- Job: the rigid internal gear of a 50:1 strain wave reducer, between the fixed robot link and a bearing ring.
- Datum: the bearing ring's top face, z = 0. Its bore is 23.0 mm, free down to z = -1.75.
- M1.6 threads in that ring, on a 26 mm circle: eight for the robot's screws, at 22.5° + 45° steps; four to hold this part until installation, at 45° + 90° steps.
- Robot link: face at z = 2.5, pilot 30 h7, four 2 mm dowels on a 27 mm circle at 0° + 90° steps. No head above this face.
- Flexible gear inside: 100 teeth from z = -0.55 to 2.25, tips 20.6 mm round, moved 0.17 mm out and in by the wave. Teeth 0.25 mm thick at 20.3 mm and 0.13 mm at the tip.
- A ring with a 31.1 mm mouth turns around it.
- Torque: 3.1 N m repeated, 6.1 N m for a moment.
- 5,000 a year.

A ratio of 50 against 100 teeth needs 102. The mating tooth narrows at about 22° a side, so the gaps get straight 22° flanks, 0.231 mm apart at 20.72 mm. Tips at 20.58 mm engage 0.18 mm on the long axis and clear 0.16 mm on the short one. The flanks fall away toward the tips, so that an entering tooth takes up its load by degrees.

The teeth run through the full 3.85 mm height, so they can be broached after turning. Tempered 42CrMo4 can still be cut and needs no hardening afterwards that would distort the teeth.

A 22.995 mm spigot, 1.35 mm deep, centres the gear in the ring and leaves 0.95 mm of wall outside the roots. The 30 mm flange clears the turning mouth by 0.55 mm. Four open notches, 3.1 mm wide and 1.4 mm deep, sink pan heads of 2.9 × 1.2 mm below the robot's face and leave 1.1 mm under them.

The model, in CadQuery:

```python
"""Circular spline. The rigid internal gear, with the pilot, bolt holes and dowel holes for the robot's other link."""

import math
import cadquery as cq

EDGE = 0.25  # chamfer on outside edges
LEAD = 0.3  # lead-in of bores and seats
BREAK = 0.15  # chamfer on hole mouths and small edges
NICK = 0.1  # chamfer on thin edges and round pockets
PILOT_PLAY = 0.005  # on the diameter of a spigot, which is turned to gauge in one chucking with its gear's bore
M1_6_CLEAR = 1.8
FLEX_TEETH = 100
SPLINE_TEETH = FLEX_TEETH + 2
SPLINE_TIP_D = 20.58
SPLINE_ROOT_D = 21.1
GAUGE_D, GAUGE_GAP, FLANK_ANGLE = 20.72, 0.231, 22  # the circular spline's gap; the gears are gauged over pins and paired to 0.001 of backlash
ENTRY_D, ENTRY_RELIEF = 20.64, 0.006  # inside the gauge circle its flanks fall away gently, so that an entering tooth takes up its load by degrees
TIP_RELIEF = 0.04  # of its flanks at the tips: entering tips pass 0.025 clear
SPLINE_D, SPLINE_H = 30.0, 2.5  # pilot 30 h7
SPLINE_ANGLE = 13.5  # by which this part stands turned in the reducer; here its first dowel hole lies at 0
SPLINE_PCD, SPLINE_HOLES, SPLINE_HOLE_ANGLE = 26.0, 8, 22.5
DOWEL_D, DOWEL_PCD, DOWELS = 2.0, 27.0, 4  # 2 +0.012/0
NOTCHES, NOTCH_ANGLE, NOTCH_W, NOTCH_DEPTH = 4, 45, 3.1, 1.4
TOOTH_BEVEL_D, TOOTH_BEVEL_H = 21.4, 0.25
SPLINE_SPIGOT_H = 1.35
INNER_BORE = 23.0  # of the bearing ring, which takes this part's spigot
CAM_ANGLE = -14.4  # in the reducer, of the long axis of the cam that bends the flexible gear; here that axis lies at -27.9, and a gap on it


def polar(radius, angle):
    return radius * math.cos(math.radians(angle)), radius * math.sin(math.radians(angle))


def open_pocket(width, depth):
    """What an end mill takes out from z = 0 down: round about the origin, open toward +x, its top edge broken."""
    return (
        cq.Workplane("XY", origin=(width / 2, 0, -depth))
        .slot2D(2 * width, width)
        .extrude(depth - NICK)
        .faces(">Z").wires().toPending()
        .extrude(2 * NICK, taper=-45)
    )


def spline_outline():
    """The toothed hole of the circular spline; a gap lies on the cam's long axis."""
    flank = []
    for d, relief in ((SPLINE_TIP_D, TIP_RELIEF), (ENTRY_D, ENTRY_RELIEF), (GAUGE_D, 0), (SPLINE_ROOT_D, 0)):
        half = GAUGE_GAP / 2 + (GAUGE_D - d) / 2 * math.tan(math.radians(FLANK_ANGLE)) + relief
        flank.append((d / 2, math.degrees(2 * half / d)))
    corners = [(r, -a) for r, a in flank] + flank[::-1]
    return [polar(r, CAM_ANGLE - SPLINE_ANGLE + 360 * k / SPLINE_TEETH + a) for k in range(SPLINE_TEETH) for r, a in corners]


r, spigot, tip = SPLINE_D / 2, (INNER_BORE - PILOT_PLAY) / 2, SPLINE_TIP_D / 2
top = cq.Workplane("XY", origin=(0, 0, SPLINE_H))
notch = open_pocket(NOTCH_W, NOTCH_DEPTH).val()

spline = (
    cq.Workplane("XZ")
    .polyline([
        (tip + BREAK, -SPLINE_SPIGOT_H), (spigot - LEAD, -SPLINE_SPIGOT_H), (spigot, LEAD - SPLINE_SPIGOT_H), (spigot, 0),
        (r - BREAK, 0), (r, BREAK), (r, SPLINE_H - EDGE), (r - EDGE, SPLINE_H),
        (TOOTH_BEVEL_D / 2, SPLINE_H), (tip, SPLINE_H - TOOTH_BEVEL_H), (tip, BREAK - SPLINE_SPIGOT_H),
    ])
    .close()
    .revolve(360, (0, 0, 0), (0, 1, 0))
)
spline = spline.cut(cq.Workplane("XY").polyline(spline_outline()).close().extrude(SPLINE_H, both=True))

# Open notches that sink the spline screws below the face
notches = top.polarArray(SPLINE_PCD / 2, NOTCH_ANGLE, 360, NOTCHES).eachpoint(lambda loc: notch.moved(loc), True)
spline = (
    spline.cut(notches)
    .copyWorkplane(top)
    .polarArray(SPLINE_PCD / 2, NOTCH_ANGLE, 360, NOTCHES)
    .hole(M1_6_CLEAR)
    .polarArray(SPLINE_PCD / 2, SPLINE_HOLE_ANGLE, 360, SPLINE_HOLES)
    .cskHole(M1_6_CLEAR, M1_6_CLEAR + 2 * BREAK, 90)
    .polarArray(DOWEL_PCD / 2, 0, 360, DOWELS)
    .cskHole(DOWEL_D, DOWEL_D + 2 * BREAK, 90)
)

result = spline
```
